A bungee launches this survey drone by a steel hook under its belly, with a forward pull of up to 200 N. The hook is a plate 1.9 mm thick on the centreline. It needs a stiffener on each side to pass the pull into the light frame round it.

Stations are in mm from the nose, heights from the wing's chord plane:
- the hook's plate fills the space between floor and belly from station 252 to 305
- a bulkhead crosses at station 260, with its rear face at 261
- the underside of the floor is at -25
- the inside of the belly is at about -46, and nearly level here

Everything round it is bonded. Two per aircraft, 120 a year.

The hook pulls forward, and the floor and the belly take that pull best, since it runs along their planes. The floor's two glue lines of 3 x 69 mm would alone carry 200 N at about 0.5 MPa. Each cheek also butts against the rear face of the bulkhead just ahead. That is a plywood sheet 2 mm thick, which bends when it is pushed square to its face, so it only helps and is not counted on as the stop.

The cheek fills the height between floor and belly, with 0.1 mm left for glue at each. Its top is straight and its lower edge follows the belly. It runs back to station 330, which is 25 mm beyond the hook, so the pull spreads further along the floor and the skin.

Birch plywood, 3 mm thick, bonds well to all its neighbours and gives the edges some width for glue. The shape is a flat outline, so a laser cuts it, and one outline serves both sides.

CAD program (FreeCAD, mm):

```python
"""Hook cheek. One on each side of the hook: they spread the bungee's pull over the belly, the floor and the bulkhead. x is the station and y the height; the middle of the plate lies on z = 0."""

import math
import FreeCAD as App
import Part
from FreeCAD import Vector

ROOT, TIP, TAIL = 179, 861, 749  # wing seam, winglet seam, end of the tail cone
TAIL_R = 24.6  # inside the tail cone
LEADING = [(0, 1), (35, 9), (58, 27), (81, 68), (105, 127), (128, 173), (151, 201), (ROOT, 221), (215, 240.5), (260, 264.5), (TIP, 585)]  # offset, station
TRAILING = [(0, 704), (20, 696), (38, 679), (57, 661), (88, 639), (130, 622), (ROOT, 616), (256, 619), (348, 630), (415, 644), (480, 662), (560, 684.5), (TIP, 771)]
KEEL = [(0, 46), (40, 44.5), (71, 39), (105, 30), (140, 23), (ROOT, 18.5), (260, 14.5), (415, 11.3), (600, 9.2), (TIP, 6.8)]  # offset, greatest depth
SPINE = [(250, 10, 60), (350, 30, 70), (440, 37, 74), (520, 36, 73), (600, 31, 66), (640, 27.8, 59), (661, 26.4, 50), (682, 25.3, 37.5), (703, 24.7, 27.6),
         (718, TAIL_R, 24.9), (730, TAIL_R, TAIL_R), (TAIL, TAIL_R, TAIL_R), (800, TAIL_R, TAIL_R)]  # station, height and half width of the ridge that becomes the tail cone
CHORD_SHARES = (0, 0.0125, 0.05, 0.1, 0.2, 0.3, 0.4, 0.5, 0.6, 0.7, 0.8, 0.9, 1)
BODY_FOIL = (0, 0.28, 0.54, 0.73, 0.93, 1, 1, 0.98, 0.93, 0.83, 0.64, 0.36, 0)
ROOT_FOIL = (0, 0.3, 0.57, 0.75, 0.93, 1, 0.99, 0.92, 0.78, 0.6, 0.4, 0.2, 0)
EDGE_ROUND = 0.5  # half thickness inside the trailing edge
BOND = 0.1  # glue line
RIM = 0.075  # half the glue line between an upper and a lower skin
SHEET, THICK_SHEET = 2, 3
FRONT_S = 260
FLOOR_Z = -24
HOOK_T = 1.9
CHEEK_X, CHEEK_TO = (HOOK_T + THICK_SHEET) / 2 + BOND, 330


def fair(table):
    """The natural cubic spline through (u, value) rows, straight beyond its ends."""
    u, v = zip(*table)
    n = len(u) - 1
    h = [b - a for a, b in zip(u, u[1:])]
    slope = [(b - a) / step for a, b, step in zip(v, v[1:], h)]
    pivot, rest, bend = [1.0] * n, [0.0] * n, [0.0] * (n + 1)
    for i in range(1, n):
        share = h[i - 1] / pivot[i - 1] if i > 1 else 0
        pivot[i] = 2 * (h[i - 1] + h[i]) - share * h[i - 1]
        rest[i] = 6 * (slope[i] - slope[i - 1]) - share * rest[i - 1]
    for i in range(n - 1, 0, -1):
        bend[i] = (rest[i] - h[i] * bend[i + 1]) / pivot[i]

    def at(t):
        i = min(max(sum(a <= t for a in u) - 1, 0), n - 1)
        d = min(max(t - u[i], 0), h[i])
        start = slope[i] - h[i] * (2 * bend[i] + bend[i + 1]) / 6
        jerk = (bend[i + 1] - bend[i]) / h[i]
        return v[i] + d * (start + d * (bend[i] / 2 + d * jerk / 6)) + (t - u[i] - d) * (start + d * (bend[i] + d * jerk / 2))

    return at


def both_sides(table):
    return fair([(-x, v) for x, v in table[:0:-1]] + table)


def columns(table):
    return [fair([(row[0], row[k]) for row in table]) for k in range(1, len(table[0]))]


def foil(shares):
    return fair([(math.sqrt(c), h) for c, h in zip(CHORD_SHARES, shares)])


def ease(t):
    return math.sin(math.pi / 2 * min(max(t, 0), 1)) ** 2


def crowded(a, b, count):
    """Steps that close up at both ends, where a section turns fastest."""
    return [a + (b - a) * ease(k / count) for k in range(count + 1)]


leading = both_sides(LEADING)
trailing = both_sides(TRAILING)
greatest = both_sides(KEEL)
body_foil, root_foil = foil(BODY_FOIL), foil(ROOT_FOIL)
spine_height, spine_width = columns(SPINE)


def height(x, s):
    """How far the forming tool of the lower skin stands from its parting plane."""
    front, back = leading(x), trailing(x)
    share, full = (s - front) / (back - front), 1 - ease(abs(x) / (ROOT + 40))
    shape = full * body_foil(math.sqrt(share)) + (1 - full) * root_foil(math.sqrt(share))
    wing = greatest(x) * shape + EDGE_ROUND * share * math.sqrt(math.tanh((back - s) / 2))
    high, wide = spine_height(s), spine_width(s)
    oval = math.sqrt(1 - (x / wide) ** 2)
    spine = high * (0.95 * oval ** ((wide / high) ** 1.7) + 0.05 * oval)
    return (wing ** 5 + spine ** 5) ** 0.2


def normal(x, s):
    step = 1e-5
    across = height(x + step, s) - height(x - step, s)
    along = height(x, s + step) - height(x, s - step)
    return Vector(-across, along, -2 * step).normalize()


def skin_z(x, s, grow=0):
    """The height of the inside of the lower skin, or of a layer that lies further out by grow."""
    return -(height(x, s) + RIM + grow / abs(normal(x, s).z))


def room(x, s, thickness):
    """How far down a lengthwise plate may reach toward the lower skin."""
    return max(skin_z(x + t, s, -BOND) for t in (-thickness / 2, thickness / 2))


first = FRONT_S + SHEET / 2 + BOND
top = FLOOR_Z - SHEET / 2 - BOND  # the glue line under the floor
bottom = [Vector(s, room(CHEEK_X, s, THICK_SHEET), 0) for s in crowded(first, CHEEK_TO, 24)]

belly = Part.BSplineCurve()
belly.interpolate(bottom)
sides = Part.makePolygon([bottom[-1], Vector(CHEEK_TO, top, 0), Vector(first, top, 0), bottom[0]])
outline = Part.Face(Part.Wire([belly.toShape()] + sides.Edges))

half = Vector(0, 0, THICK_SHEET / 2)
cheek = outline.extrude(half).fuse(outline.extrude(-half)).removeSplitter()

result = cheek
Part.show(result)
```
